This is the upper main member of an electric bicycle's frame, running from a round aluminium head tube, 57.15 mm in diameter, back to the flat, vertical front of an aluminium seat tube 57.15 mm wide. Measured along the member's centre line from the head tube's axis, that flat lies at 418 mm; the line falls 19 degrees to the rear and meets the head tube's axis at 85 degrees. On top it carries a flat battery rail, 300 x 70 mm, with M5 screws at 144, 254 and 364 mm and a 3.8 kg pack, while a kerb strike pulls or pushes along it with 6.2 kN; 30,000 a year are needed for use in rain and salt air.

The rail wants a flat top and the seat tube a flat joint, so I choose a box tube rather than a round one: 6061, 44.45 mm wide, 38.1 mm high, with 3 mm walls. It welds to its neighbours and is heat-treated with them. The width leaves 6 mm of the seat tube's face on each side for the weld.

At a screw hole about 425 mm² of metal remains, so 6.2 kN gives only 15 MPa. The wall is there for welding and for the screws more than for strength.

The front end is coped to the 57.15 mm head tube and the rear is mitred at 19 degrees. Three 7 mm holes in the top take M5 rivet nuts, which can be set from outside a closed tube. A 4 mm vent in the underside near the rear lets hot gas out during welding. The tube is sawn, milled and drilled before welding, and powder-coated afterwards.

The part in CadQuery (millimetres):

```python
"""Top tube."""

from math import cos, radians, sin, sqrt, tan
import cadquery as cq

INCH = 25.4
WALL, CORNER = 3, 4  # box tubes
VENT = 4
RAKE = 24
OFFSET = 44
HEAD_D = 2.25 * INCH
BRACKET_Y = 720
TOP_Z, TOP_SLOPE, TOP_W, TOP_H = 622, 19, 1.75 * INCH, 1.5 * INCH
POST_D = 2.5 * INCH
PACK_SCREW = 110
TOP_PACK = 254
NUT_HOLE = 7

# The tube's origin on the steering axis, measured along the bike
TOP_Y = OFFSET * cos(radians(RAKE)) + TOP_Z * sin(radians(RAKE))


def box_tube(w, h, y0, y1):
    length = y1 - y0
    plane = cq.Workplane("XZ", origin=(0, y1, 0))
    outer = plane.rect(w, h).extrude(length).edges("|Y").fillet(CORNER)
    inner = plane.rect(w - 2 * WALL, h - 2 * WALL).extrude(length).edges("|Y").fillet(CORNER - WALL)
    return outer.cut(inner)


def main_tube_ends(y, slope, w):
    """Where the two mitres cross the tube's axis."""
    horn = sqrt((HEAD_D / 2) ** 2 - (w / 2 - 1) ** 2)
    return horn / cos(radians(slope - RAKE)), (BRACKET_Y - POST_D / 2 - y) / cos(radians(slope))


def main_tube(y, slope, w, h, pack):
    """Coped to the head tube and mitred to the seat tube."""
    start, end = main_tube_ends(y, slope, w)
    head_lean = h * tan(radians(RAKE - slope))
    seat_lean = h * tan(radians(slope))
    mitres = (
        cq.Workplane("YZ")
        .polyline([
            (start - head_lean, -h),
            (end + seat_lean, -h),
            (end - seat_lean, h),
            (start + head_lean, h),
        ])
        .close()
        .extrude(w, both=True)
    )
    head_tube = (
        cq.Workplane("XY")
        .transformed(rotate=(slope - RAKE, 0, 0))
        .circle(HEAD_D / 2)
        .extrude(2 * h, both=True)
    )
    nut_holes = (  # M5 rivet nuts for the battery rail
        cq.Workplane("XY")
        .pushPoints([(0, pack + i * PACK_SCREW) for i in (-1, 0, 1)])
        .circle(NUT_HOLE / 2)
        .extrude(h)
    )
    return box_tube(w, h, start - h, end + h).intersect(mitres).cut(head_tube).cut(nut_holes)


vent = (
    cq.Workplane("XY")
    .center(0, main_tube_ends(TOP_Y, TOP_SLOPE, TOP_W)[1] - TOP_H / 2)
    .circle(VENT / 2)
    .extrude(-TOP_H)
)

result = main_tube(TOP_Y, TOP_SLOPE, TOP_W, TOP_H, TOP_PACK).cut(vent)
```
